We need a finger knob for three places on a jig borer, 120 a year in all.

Two of them turn the fine-setting worms. One turn of the knob moves a slide by 5 mm / 72 = 0.069 mm, and the operator must be able to stop within 0.001 mm. The third swings 30° each way to choose a feed.

All three shafts end in a journal of 12.02 to 12.03 mm, 18 mm long, above a 14 mm shoulder. One knob stands partly in a round pocket of 100 mm, in which its axis can be 2 mm off centre. Under the two worm knobs a 5 mm handle pin sticks out sideways, its top 1.6 mm below the knob's seat, and a fingertip must get at it. Fingers will be oily, and the knob must not slip on its shaft.

Fine setting asks for a large rim. At 88 mm diameter the rim runs 276 mm a turn, so 0.001 mm of slide is 4 mm under the fingers. The pocket would allow little more: with the axis 2 mm off centre, 4 mm of air remains.

Eight flutes, 4 mm deep, give oily fingers a hold. Below, the rim is bevelled at 45° over 8 mm, which opens a way to the handle pin.

The hub is 18 mm thick, to suit the journal, while the rim stands 26 mm high for grip. The 12 mm bore is a light press fit, and an M6 set screw secures it. The screw's hole comes out at the bottom of a flute, where fingertips lie too, so its edge must be broken by 0.5 mm; the model still has it sharp.

The knob is turned from C45 bar, and the flutes are milled from both sides. With 120 a year, one shape for all three places saves a second set-up.

Eight like flutes alone would not show which feed is set. So a painted line, 1 mm wide and 0.5 mm deep, runs in the top face from 15 to 30 mm radius, above the set screw; its outer end moves 16 mm from one feed to the next. It is milled in the same clamping as the flutes' upper side. The designer of the surface beside the feed knob is asked for a mark for each feed: three, 30° apart, from 50 to 60 mm off the knob's axis, so that the 44 mm rim leaves them in sight. The feed knob is pressed on with the middle feed set and the line toward the middle mark. On the worm knobs the line does no harm, so one shape still serves.

The part in build123d (millimetres):

```python
"""Fluted knob."""

import math
from build123d import *

UP = (0, 0, 1)
REAR = (1, 0, 0)
FRONT = (-1, 0, 0)
LEFT = (0, 1, 0)
CUT = Mode.SUBTRACT


def on(point, way=UP, turn=0):
    """The place at point whose z runs along way; its x is the part's x, or y where way is along x."""
    return Plane(point, x_dir=LEFT if way in (REAR, FRONT) else REAR, z_dir=way).location * Rot(0, 0, turn)


BED = Location()


def outline(points, plane=Plane.XY):
    """A face through corners (u, v) or (u, v, radius)."""
    corners = []
    for k, point in enumerate(points):
        here, radius = Vector(point[:2]), point[2] if len(point) > 2 else 0
        a, b = ((Vector(points[j % len(points)][:2]) - here).normalized() for j in (k - 1, k + 1))
        half = math.radians(a.get_angle(b)) / 2
        corners.append([here + a * radius / math.tan(half), here + (a + b).normalized() * radius * (1 / math.sin(half) - 1), here + b * radius / math.tan(half)] if radius else [here])
    edges = []
    for k, corner in enumerate(corners):
        if (corner[0] - corners[k - 1][-1]).length > 1e-6:
            edges.append(Edge.make_line(corners[k - 1][-1], corner[0]))
        if len(corner) > 1:
            edges.append(Edge.make_three_point_arc(*corner))
    return plane * Face(Wire(edges))


def turned(points, place=BED, mode=Mode.ADD):
    """A half section (r, z) revolved about the z of place."""
    with BuildPart() as feature:
        revolve(outline(points, Plane.XZ), Axis.Z)
    add(place * feature.part, mode=mode)


def hub_screw(shaft_d, z, turn=0):
    """The place of an M6 x 8 set screw whose tip bears on a shaft along z."""
    return Rot(0, 0, turn) * on((shaft_d / 2 + 8, 0, z), REAR)


KNOB_SCREW = hub_screw(12, 11)


def set_screw_hole(place, reach):
    turned([(0, -11), (3, -11), (3, 2), (3.3, 2), (3.3, reach), (0, reach)], place, CUT)


with BuildPart() as knob:
    turned([(6, 0), (36, 0), (44, 8), (44, 24.5, 3), (38.5, 24.5), (37.5, 26), (35, 26), (34, 18, 2), (6, 18)])
    with PolarLocations(50, 8):
        Cylinder(10, 60, mode=CUT)
    set_screw_hole(KNOB_SCREW, 32)
    with BuildSketch(Plane.XY.offset(17.5)):  # a painted line shows which feed is set
        with Locations((22.5, 0)):
            SlotOverall(15, 1)
    extrude(amount=1, mode=CUT)

result = knob.part
```
